A hand arbor press needs something on the far end of its pinion shaft to stop the shaft sliding out of the frame. Measure from the frame's thrust face, outwards.

- Shaft: 24.94 mm diameter, ending at 15.1 mm. It has a flat 8 mm wide and about 1.5 mm deep, centred at 7.1 mm.
- Frame: the thrust face lies in a 43 mm spot face, 1.5 mm deep. Leave 0.1 mm of running clearance.
- Load: only the sideways push of a hand on the lever, a few hundred newtons.
- It must come off with a hex key, and nothing may stick out of its rim to catch a sleeve.

The load is small, so a plain ring with one set screw is enough, and the screw bears on the flat. I part it from free-cutting steel 11SMnPb30, which turns and taps cleanly, and blacken it against rust.

The bore is 25 mm. The outside is 40 mm, which enters the 43 mm spot face with 1.5 mm all round and leaves a 7.5 mm wall for the M6 thread. An M6x8 screw that stands on the flat then ends 1 mm below the surface, so nothing catches. At 14 mm wide, with 0.1 mm of clearance, the screw's hole lies in the middle of both the ring and the flat, and the shaft's end shows by 1 mm. The edges are chamfered 0.5 mm.

The model, in OpenSCAD:

```openscad
// Collar. Keeps the shaft in the frame
//
// The origin is the middle of the ring, on the shaft's axis (z), 7.1 mm out from the frame's thrust face.

$fn = 96;

SMALL_CHAMFER = 0.5;
JOURNAL_D = 25;
COLLAR_D = 40;
COLLAR_W = 14;
SCREW_HOLE_D = 6;

eps = 0.01;

module collar() {
    r_in = JOURNAL_D / 2;
    r_out = COLLAR_D / 2;
    h = COLLAR_W / 2;
    c = SMALL_CHAMFER;

    rotate_extrude()
        polygon([
            [r_in + c, -h],
            [r_out - c, -h],
            [r_out, -h + c],
            [r_out, h - c],
            [r_out - c, h],
            [r_in + c, h],
            [r_in, h - c],
            [r_in, -h + c]
        ]);
}

module screw_hole() {
    rotate([-90, 0, 0])
        cylinder(d = SCREW_HOLE_D, h = COLLAR_D / 2 + eps);
}

difference() {
    collar();
    screw_hole();
}
```
